Job: the outer half of the filler in an internal gear pump, sealing against the ring gear's tooth tips at 280 bar. Take the ring's axis as datum, angles counterclockwise.

The ring has 19 hardened teeth with tips at R26.4. A groove at R29.5 in each side plate joins the tooth spaces to the outlet as far as about 192°. The inner half of the filler has its outer surface at R23.27 and starts at about 136°, where outlet pressure acts. A 3 mm roll on the 205° radius presses our part outward and seals the joint behind it. Oil from the outlet end fills the joint as far as that roll. The thrust is taken by a flat face on the inner half, parallel to the 205° radius and 9.5 mm beyond it, which ends at R26.2.

A fixed 3 mm pin at R22.87, 175°, must keep the teeth from dragging the part toward the outlet when there is no pressure. Side plates are 22.06 mm apart. 400 a year are needed.

A thin shell that can follow the ring does the sealing. Oil under it and the roll push it outward, so it takes up its own wear. Brass suits that: it gives way to the hardened tips without scoring them, and it mills cleanly from bar.

The outer face is R26.37, which matches the tips with 0.03 mm between. The inner face is R23.37, 0.1 mm clear of the other half, so oil can get underneath. The shell covers about 88° at the tips. The grooves in the side plates keep the first part of that at outlet pressure. A tooth seals from about 187°, where it covers the grooves' ends, to the shell's end at 226°. With teeth every 19°, two always seal in series.

At 3 mm thick, its end thrust is 28 × 3 × 22 = 1.8 kN. The flat end meets the thrust face over roughly 3.1 × 22 mm, about 27 N/mm².

The pin straddles the joint. A 3.2 mm round notch, 1.1 mm deep in the inner face, catches it loosely and leaves 1.9 mm of wall. Both ends are ground, to a length of 21.96 mm.

The part in build123d (millimetres):

```python
"""Crescent segment. The origin is the pinion's axis, at mid-length; the ring's axis, the brief's datum, lies at RING_AT."""

from math import cos, radians, sin
from build123d import *

SLIP = 0.04  # the segment is this much shorter than the gears are wide
MODULE = 3
PINION_TEETH = 13
RING_TEETH = 19
SHIFT = 0.2
FACE = 22
MESH = 45  # the teeth meet between outlet and inlet
OFFSET = MODULE * (RING_TEETH - PINION_TEETH) / 2
RING_AT = (-OFFSET * cos(radians(MESH)), -OFFSET * sin(radians(MESH)))
PINION_TIP = MODULE * (PINION_TEETH / 2 + 1 + SHIFT)
RING_TIP = 26.4
RING_D = 80
OIL_FILM = 0.06
STOP_PIN = (10, 50)
STOP_AT = (28.9, 245)
CRESCENT_ARC = (157, 239)
SEGMENT_T = 3
HEEL_AT = 9.5
KEEPER_ANGLE = 175
KEEPER_IN = 0.5
KEEPER_HOLE = 3.2
ROLL_ANGLE = 205


def polar(radius, angle):
    return radius * cos(radians(angle)), radius * sin(radians(angle))


SPLIT_R = RING_TIP - OIL_FILM / 2 - SEGMENT_T
CRESCENT_L = FACE - SLIP
KEEPER_AT = tuple(a + b for a, b in zip(RING_AT, polar(SPLIT_R - KEEPER_IN, KEEPER_ANGLE)))


def crescent_outline(outer, inner=None):
    """A part of the crescent between two radii about the ring's centre. The cuts for the pinion's tips and for the pin that stops the inner half do not reach the segment."""
    with BuildSketch() as outline:
        Polygon((0, 0), *[polar(RING_D, angle) for angle in (CRESCENT_ARC[0], sum(CRESCENT_ARC) / 2, CRESCENT_ARC[1])], align=None)
        with Locations(RING_AT):
            Circle(outer, mode=Mode.INTERSECT)
            if inner:
                Circle(inner, mode=Mode.SUBTRACT)
        Circle(PINION_TIP + OIL_FILM / 2, mode=Mode.SUBTRACT)
        with Locations(polar(*STOP_AT)):
            Circle(STOP_PIN[0] / 2, mode=Mode.SUBTRACT)
    return outline.sketch


ROLL_PLACE = Pos(*RING_AT) * Rot(0, 0, ROLL_ANGLE)


def cut_at_heel(outline, mode):
    """What lies before the heel's face, or with INTERSECT behind it."""
    with BuildSketch() as rest:
        add(outline)
        with Locations(ROLL_PLACE * Pos(0, HEEL_AT)):
            Rectangle(RING_D, RING_D, align=(Align.CENTER, Align.MIN), mode=mode)
    return rest.sketch


def segment_outline():
    return cut_at_heel(crescent_outline(SPLIT_R + SEGMENT_T, SPLIT_R), Mode.SUBTRACT)


with BuildPart() as segment:
    extrude(segment_outline(), CRESCENT_L / 2, both=True)
    with Locations(KEEPER_AT):
        Hole(KEEPER_HOLE / 2)

result = segment.part
```
